A spring-wire band round a glass jar's neck is open at the hinge, where its two legs of 2.5 mm wire run straight out, parallel and level, 26 mm apart between centres. We need a part that stops these legs from spreading, so that the band can't leave its groove. A careless 40 N push on the closure spreads them with about 28 N. The part works between the glass, a bead of 55 mm radius above the legs and 56.5 mm below them, and moving hinge hooks that begin 61 mm from the jar's axis. At fitting, an assembler can pinch each leg inward by up to 2 mm; nothing may be bent or hammered beside the glass. Hot water and washing are routine, and 200,000 are wanted yearly.

Since nothing may be formed at the jar, the link has to arrive finished and snap on. I bend it from 1.6 mm stainless spring wire 301 on a CNC wire former: a crowned bar with an open hook at each end. Each hook wraps 100° over the top and outer side of its leg, with 0.05 mm of play, and runs on into a 3.2 mm straight tail that slants back under the leg. The legs must be pinched about 1.6 mm each to pass the tails. Released, they spring out into the hooks and hold the link themselves.

The crown stands 4.4 mm above the line of pull, so 28 N bends it with 123 N·mm. On a section of 0.40 mm³ that is about 310 MPa, low for this wire. The thin wire takes up little of the space between glass and hinge hooks. The cut ends are chamfered.

The part in FreeCAD (millimetres):

```python
"""Tie link."""

from math import cos, radians, sin, tan

import FreeCAD as App
import Part
from FreeCAD import Vector

WIRE = 2.5
LINK_WIRE = 1.6
PLAY = 0.05
DEBURR = 0.3
LINK_CROWN = 20
LINK_WRAP, LINK_TAIL = 100, 3.2
HINGE_LEG_Y = 13


def tie_link_path():
    """A crowned bar with an open hook for each leg of the neck wire. The origin is midway between the legs."""
    radius = (WIRE + LINK_WIRE) / 2 + PLAY
    crown_top = HINGE_LEG_Y / sin(radians(LINK_CROWN)) + radius - HINGE_LEG_Y / tan(radians(LINK_CROWN))

    def hook(side, wrap, tail=0):
        """The point after the given wrap around a leg, moved along the tangent by tail."""
        angle = radians(90 - side * (LINK_CROWN + wrap))
        return Vector(0,
                      side * (HINGE_LEG_Y + tail * sin(angle)) + radius * cos(angle),
                      radius * sin(angle) - side * tail * cos(angle))

    curves = [
        Part.LineSegment(hook(1, LINK_WRAP, LINK_TAIL), hook(1, LINK_WRAP)),
        Part.Arc(hook(1, LINK_WRAP), hook(1, LINK_WRAP / 2), hook(1, 0)),
        Part.Arc(hook(1, 0), Vector(0, 0, crown_top), hook(-1, 0)),
        Part.Arc(hook(-1, 0), hook(-1, LINK_WRAP / 2), hook(-1, LINK_WRAP)),
        Part.LineSegment(hook(-1, LINK_WRAP), hook(-1, LINK_WRAP, LINK_TAIL)),
    ]
    return Part.Wire([curve.toShape() for curve in curves])


path = tie_link_path()
diameter = LINK_WIRE

first = path.Edges[0]
start = first.valueAt(first.FirstParameter)
tangent = first.tangentAt(first.FirstParameter)
profile = Part.Wire(Part.Circle(start, tangent, diameter / 2).toShape())

link = path.makePipeShell([profile], True, False)
end_edges = [edge for face in link.Faces if isinstance(face.Surface, Part.Plane) for edge in face.Edges]
result = link.makeChamfer(DEBURR, end_edges)
Part.show(result)
```
